- Rear shell of a toy robot's right arm, with its bent elbow. A front shell meets it at the seam plane.
- Datum: shoulder axis; x outward from the robot's middle, z up. The elbow is at (102.5, −25), and the forearm hangs from it, turned 12° inward.
- Front shell: lip 1.2 high. Posts 5.4 across, bored 2.15, end 2 mm before the seam at (75, 19) and (81, −25), and 10 mm before it at (−13, −44) and (11, −52) from the elbow, along the forearm. Thread-forming screws 2.6 × 8, heads 4.9 across.
- Shoulder spindle: 13 mm stem; flange 24 high, 18 deep, from x = 62.8 to 66.3. It turns the arm with up to 0.1 N·m.
- Fist: wrist 16 wide, 18 deep, with a 21 mm wide flange inside the forearm, 61.6 to 63.6 below the elbow.
- Forearm cap: 3.9 mm pegs in the seam, 23 and 41 below the elbow, outer side. It is glued to the front shell.
- 90 N pull on the fist; falls.
- 100,000 a year.

The spindle and the fist have to be gripped between two shells, so this is a half shell in moulded ABS, 2 mm thick, that closes over them from behind.

The spindle's flange is rectangular. Ribs 1.6 mm thick box it in above, below and on the outside, with 0.15 to 0.2 mm of room at the seam; their draft narrows it to about 0.06 mm on the outside, at the flange's rear edge. It therefore turns the arm by its shape; the 0.1 N·m never depends on glue or on a screw.

At the wrist the opening is only 0.1 to 0.3 mm larger all round than the fist's neck. The flange can't pass it, so a pull on the fist goes into the forearm's floor. Half holes in the seam, 4.2 mm across, take the cap's pegs. They place the cap but don't grip it; its glue on the front shell holds it.

Four hollow posts slip over the front shell's posts and take the screws from behind. A rebate receives the lip, but leaves off at shoulder, wrist and peg holes. A plate at the elbow and one rib at the cuff are ornament.

The part in FreeCAD (millimetres):

```python
"""Right arm back, about the shoulder's axis. It is drawn as a left arm, with x outward, and mirrored at the end: in the result, outward is -X."""

import math
import FreeCAD as App
import Part
from FreeCAD import Vector

WALL, THIN = 2, 1.6  # shells; inner plates and ribs
DRAFT, SEAT_DRAFT, SKIN_DRAFT = 1, 0.6, 2
FIT = 0.1
LIP_INSET, LIP_H, LIP_SINK = 1.05, 1.2, 1.5  # the stepped lip in each seam: its depth under the skin, its height, and the room inside it
RELIEF = 1.2
STATIONS, FAR = 22, 70  # sections in a loft; a length that passes any skin
CLEARANCE = 2.9
BOSS_D, WELL_D, WELL_POST, SOCKET = 5.4, 5.6, 8, 1.2
PEG_D = 4
WAYS = {"X": Vector(1, 0, 0), "Y": Vector(0, 1, 0), "Z": Vector(0, 0, 1)}


def tan(degrees):
    return math.tan(math.radians(degrees))


def spot(axis, at, level):
    return Vector(level, at[0], at[1]) if axis == "X" else Vector(at[0], level, at[1])


def rect(u0, u1, v0, v1):
    return [(u0, v0), (u1, v0), (u1, v1), (u0, v1)]


def other(points):
    return [(-p[0], *p[1:]) for p in points]


def sewn(faces):
    """The solid that the faces enclose."""
    shape = Part.makeCompound(faces)
    shape.sewShape()
    return Part.Solid(shape.Shells[0])


def corners(points, level, radius, grow):
    """Each corner of an outline that is grown all round: where it begins, where it ends and, if it is rounded, its centre."""
    ps = [spot("Y", p, level) for p in points]
    turn = Vector()
    for a, b in zip(ps, ps[1:] + ps[:1]):
        turn = turn + a.cross(b)
    out = []
    for k, p in enumerate(ps):
        a, b = (ps[k - 1] - p).normalize(), (ps[(k + 1) % len(ps)] - p).normalize()
        half, convex = a.getAngle(b) / 2, math.copysign(1, b.cross(a).dot(turn))
        inward = (a + b).normalize() * (1 / math.sin(half))
        tip = p - inward * (grow * convex)
        reach = (radius + grow * convex) / math.tan(half) if radius else 0
        out.append((tip + a * reach, tip + b * reach, p + inward * radius if radius else None))
    return out


def outline(points, level, radius=0, grow=0):
    """A face with straight sides across the Y axis; corners are rounded by radius."""
    cs, edges = corners(points, level, radius, grow), []
    for (a, b, c), following in zip(cs, cs[1:] + cs[:1]):
        if c is not None:
            edges.append(Part.Arc(a, c + (a + b - c * 2).normalize() * (a - c).Length, b).toShape())
        edges.append(Part.makeLine(b, following[0]))
    return Part.Face(Part.Wire(edges))


def pad(points, root, tip, radius=0, draft=DRAFT, grow=0):
    """An outline extruded along Y from root to tip, narrowing by the draft."""
    ends = ((root, radius, grow), (tip, radius, grow - abs(tip - root) * tan(draft)))
    low, high = (corners(points, *end) for end in ends)
    faces = [outline(points, *end) for end in ends]
    for k, (a, b, c) in enumerate(low):
        start = low[k - 1][1]
        faces.append(Part.Face(Part.makePolygon([start, a, high[k][0], high[k - 1][1], start])))
        if c is not None:
            angle = math.degrees((a - c).getAngle(b - c))
            faces.append(Part.makeLine(a, high[k][0]).revolve(c, (a - c).cross(b - c), angle))
    return sewn(faces)


def rib(points, tip, root, radius=0, draft=DRAFT, grow=0):
    """The same, drawn at its tip and widening to the root."""
    return pad(points, tip, root, radius, -draft, grow)


def slab(points, a, b, radius=0, grow=0):
    return outline(points, a, radius, grow).extrude(Vector(0, b - a, 0))


def rod(axis, at, a, b, d):
    return Part.makeCylinder(d / 2, abs(b - a), spot(axis, at, a), WAYS[axis] * (b - a))


def post(axis, at, tip, root, d, draft=DRAFT):
    """A drafted post or core pin, d across at its tip."""
    height = abs(root - tip)
    return Part.makeCone(d / 2, d / 2 + height * tan(draft), height, spot(axis, at, tip), WAYS[axis] * (root - tip))


def turned(axis, at, *profile):
    """A profile of (diameter, level) revolved about the axis."""
    out = spot(axis, (-0.5, 0), 0)
    points = [spot(axis, at, level) + out * d for d, level in profile]
    return Part.Face(Part.makePolygon(points + points[:1])).revolve(spot(axis, at, 0), WAYS[axis], 360)


def clipped(body, features):
    """Posts and ribs, ended inside the wall of a half shell."""
    beyond = Part.makeBox(800, 400, 800, Vector(-400, 0, -400)).cut(body)
    return [s for f in features for s in f.cut(beyond).Solids]


def faired(rows, count):
    """Rows at even steps, on curves that pass through the given ones and never overshoot them."""
    steps = [math.hypot(b[0] - a[0], max(abs(v - u) for u, v in zip(a[1:-1], b[1:-1]))) for a, b in zip(rows, rows[1:])]
    rates = [[(v - u) / h for u, v in zip(a, b)] for a, b, h in zip(rows, rows[1:], steps)]
    slopes = [rates[0], *([2 * p * q / (p + q) if p * q > 0 else 0 for p, q in zip(a, b)] for a, b in zip(rates, rates[1:])), rates[-1]]
    out = []
    for i in range(count):
        s, k = i * sum(steps) / (count - 1), 0
        while k < len(steps) - 1 and s > steps[k]:
            s, k = s - steps[k], k + 1
        t, h = s / steps[k], steps[k]
        out.append([(1 + 2 * t) * (1 - t) ** 2 * a + t * (1 - t) ** 2 * h * p + t * t * (3 - 2 * t) * b + t * t * (t - 1) * h * q
                    for a, b, p, q in zip(rows[k], rows[k + 1], slopes[k], slopes[k + 1])])
    return out


def stations(rows, inset):
    """The sections of the face that lies inset under the skin, or over it if inset is negative."""
    if not inset:
        return faired(rows, STATIONS)
    fine, out, way = faired(rows, 600), [], math.copysign(1, inset)
    for r in faired(rows, 60 if abs(inset) >= WALL - 0.2 else STATIONS):
        s = r[0] + inset * (1 - 2 * (r[0] - rows[0][0]) / (rows[-1][0] - rows[0][0]))
        near = [(f, math.sqrt(max(inset ** 2 - (f[0] - s) ** 2, 0))) for f in fine if abs(f[0] - s) <= abs(inset) + 1e-6]
        out.append((s, *(w * min(w * f[i] - d for f, d in near) for i, w in ((1, -way), (2, way), (3, way), (4, way))), r[5]))
    return faired(out, STATIONS) if len(out) > STATIONS else out


def sections(rows, along, inset, sink):
    """Half sections through rows: (place along, from and to across, height on the minus and on the plus side, fullness).
    A fullness of 0.55 gives an ellipse, 1 a rounded square. The sides lean in by the draft, the ends by half of it."""
    a, b, c = WAYS[along], WAYS["X" if along == "Z" else "Z"], WAYS["Y"]
    foot, table, wires = c * -sink, stations(rows, inset), []
    for k, (s, v0, v1, _, plus, full) in enumerate(table):
        p, q = table[max(k - 1, 0)], table[min(k + 1, STATIONS - 1)]
        steep = min(math.hypot(1, max(abs(q[1] - p[1]), abs(q[2] - p[2])) / (q[0] - p[0])), 3)
        half, high = (v1 - v0) / 2, plus + sink
        waist = half - tan(SKIN_DRAFT) * steep * full * high
        tilt = tan(SKIN_DRAFT / 2) * (1 - 2 * (s - table[0][0]) / (table[-1][0] - table[0][0]))
        side = [(half, 0), (waist, full * high), (full * waist, high)]
        poles = [foot + a * (s + tilt * w) + b * ((v0 + v1) / 2 + v) + c * w for v, w in side + other(side[::-1])]
        curve = Part.BSplineCurve()
        curve.buildFromPolesMultsKnots(poles, [4, 2, 4], [0.0, 1.0, 2.0], False, 3)
        wires.append(Part.Wire([curve.toShape()]))
    return wires


def skin(rows, along, inset=0, sink=0):
    """Half a sculpted body. It stands on its parting plane and rises toward +Y; sink carries it on past the parting."""
    loft = Part.makeLoft(sections(rows, along, inset, sink), False, False, False, 8)
    ends, sides = [], []
    for e in loft.Edges:
        span = e.Vertexes[0].Point - e.Vertexes[-1].Point
        (ends if abs(span.dot(WAYS[along])) < 1e-3 else sides).append(e)
    chords = [Part.makeLine(e.Vertexes[0].Point, e.Vertexes[-1].Point) for e in ends]
    rim = Part.Wire([chords[0], sides[0], chords[1], sides[1]])
    caps = [Part.Face(Part.Wire([e, chord])) for e, chord in zip(ends, chords)]
    return sewn([loft.Faces[0], Part.Face(rim), *caps])


def spindle(*rows):
    """Rows (place, half width, half depth, fullness) of a body that is also the same in front and behind."""
    return tuple((s, -w, w, h, h, full) for s, w, h, full in rows)


def wells(places):
    """Hollow posts that reach down to the bosses and centre on them."""
    return [post("Y", p, p[2] - SOCKET, p[2] + FAR, WELL_POST).cut(post("Y", p, p[2], p[2] - 2, BOSS_D + 2 * FIT, 5)) for p in places]


def well_holes(places):
    return [turned("Y", p, (0, p[2]), (CLEARANCE, p[2]), (CLEARANCE, p[2] + THIN), (WELL_D, p[2] + THIN),
                   (WELL_D + 2 * FAR * tan(DRAFT), p[2] + THIN + FAR), (0, p[2] + THIN + FAR)) for p in places]


def footprint(lobes, height):
    """The outline of a half body at its parting, extruded along Y."""
    faces = [min(lobe.Faces, key=lambda f: f.CenterOfMass.y) for lobe in lobes]
    first, *rest = [face.extrude(Vector(0, height, 0)) for face in faces]
    return first.fuse(rest)


def seam(gaps):
    """The rebate of the half, before it is hollowed. It leaves off in the gaps."""
    return footprint(arm_lobes(LIP_INSET - FIT), LIP_H + 0.2).cut([slab(gap, -FAR, FAR, 0, -0.3) for gap in gaps])


SHOULDER = ((60.5, -19, 41, 15, 17, 0.62), (65, -22, 46, 17.5, 21, 0.62), (74, -22, 39, 15.5, 23, 0.62), (83, -17, 30, 11, 22, 0.6), (90, -7, 22, 7, 16, 0.58),
            (93, 2, 14, 4, 8, 0.56))
UPPER_ARM, UPPER_AT, UPPER_TILT = spindle((-40, 12, 12, 0.58), (-30, 16, 16, 0.58), (-16, 14.5, 15.5, 0.58), (-6, 9.5, 13, 0.58), (0, 6, 9, 0.58)), (72, -8), -34
FOREARM = spindle((-66, 18, 19.5, 0.64), (-62, 21.5, 23.5, 0.64), (-48, 24.5, 28, 0.62), (-31, 25, 29, 0.6), (-15, 21, 24, 0.58), (-5, 14, 16, 0.56), (0, 6, 7, 0.56))
ELBOW_AT, FOREARM_TILT, WRIST = (102.5, -25), 12, -66  # turned in so far that the hanging fist still passes the thigh by 3
CUFF_RIB = [(-7.5, -62), (-0.5, -62), (-2, -46), (-6, -46)]
ELBOW_PLATE = [(-4, 6), (30, 6), (30, -8), (8, -12), (-4, -7)]
CAP_PEGS = [(0, -41), (0, -23)]
ARM_SCREWS, FOREARM_SCREWS = [(75, 19, -2), (81, -25, -2)], [(-13, -44, -10), (11, -52, -10)]
ARM_GAPS, FOREARM_GAPS = [rect(55, 69, -16, 16)], [rect(-14, 14, -70, -60), *(rect(16, 32, z - 4, z + 4) for _, z in CAP_PEGS)]  # shoulder, wrist, pegs
WRIST_X = 8
WRIST_Y = 9
STEM_D = 13
FLANGE = rect(-9, 9, -12, 12)
FLANGE_X = (62.8, 66.3)
UPPER = App.Placement(Vector(UPPER_AT[0], 0, UPPER_AT[1]), App.Rotation(Vector(0, 1, 0), UPPER_TILT))
ELBOW = App.Placement(Vector(ELBOW_AT[0], 0, ELBOW_AT[1]), App.Rotation(Vector(0, 1, 0), FOREARM_TILT))
ALL_ARM_SCREWS = ARM_SCREWS + [(p.x, p.z, level) for x, z, level in FOREARM_SCREWS for p in [ELBOW.multVec(Vector(x, 0, z))]]
ALL_ARM_GAPS = ARM_GAPS + [[(p.x, p.z) for x, z in gap for p in [ELBOW.multVec(Vector(x, 0, z))]] for gap in FOREARM_GAPS]


def arm_lobes(inset=0, sink=0):
    return [skin(UPPER_ARM, "Z", inset, sink).transformed(UPPER.toMatrix()),
            skin(SHOULDER, "X", inset, sink),
            skin(FOREARM, "Z", inset, sink).transformed(ELBOW.toMatrix())]


def arm_body(inset=0, sink=0):
    first, *rest = arm_lobes(inset, sink)
    return first.fuse(rest)


def arm_notches():
    wrist = rib(rect(-WRIST_X, WRIST_X, WRIST - 2, WRIST + 2.6), WRIST_Y + FIT, 0, 0, DRAFT, FIT)
    pegs = [rod("X", p, 18, 30, PEG_D + 2 * FIT) for p in CAP_PEGS]
    seat = turned("X", (0, 0), (0, 58), (STEM_D + FIT, 58), (STEM_D + FIT, FLANGE_X[0] - 1), (STEM_D + FIT + 3, FLANGE_X[0] + 0.5), (0, FLANGE_X[0] + 0.5))
    return [seat, *(n.transformed(ELBOW.toMatrix()) for n in [wrist, *pegs])]


def make_left_arm_back():
    x, z = FLANGE_X[1] + FIT + 0.05, FLANGE[2][1] + 0.2
    socket = rib([(61.5, z), (x, z), (x, -z), (61.5, -z), (61.5, -z - THIN), (x + THIN, -z - THIN), (x + THIN, z + THIN), (61.5, z + THIN)], 0, 25, 0, SEAT_DRAFT)
    plates = [pad(ELBOW_PLATE, 0, 35), pad(CUFF_RIB, 8, 35, 1.2)]
    relief = skin(FOREARM, "Z", -RELIEF)
    raised = [s.transformed(ELBOW.toMatrix()) for p in plates for s in relief.common(p).Solids]
    half = arm_body().fuse(raised)
    half = half.cut(seam(ALL_ARM_GAPS))
    half = half.cut(arm_body(WALL, LIP_SINK))
    half = half.fuse(clipped(arm_body(WALL / 2, 1), [socket, *wells(ALL_ARM_SCREWS)]))
    half = half.cut(arm_notches() + well_holes(ALL_ARM_SCREWS))
    return half.removeSplitter()


shape = make_left_arm_back()

result = shape.mirror(Vector(0, 0, 0), Vector(1, 0, 0))
Part.show(result)
```
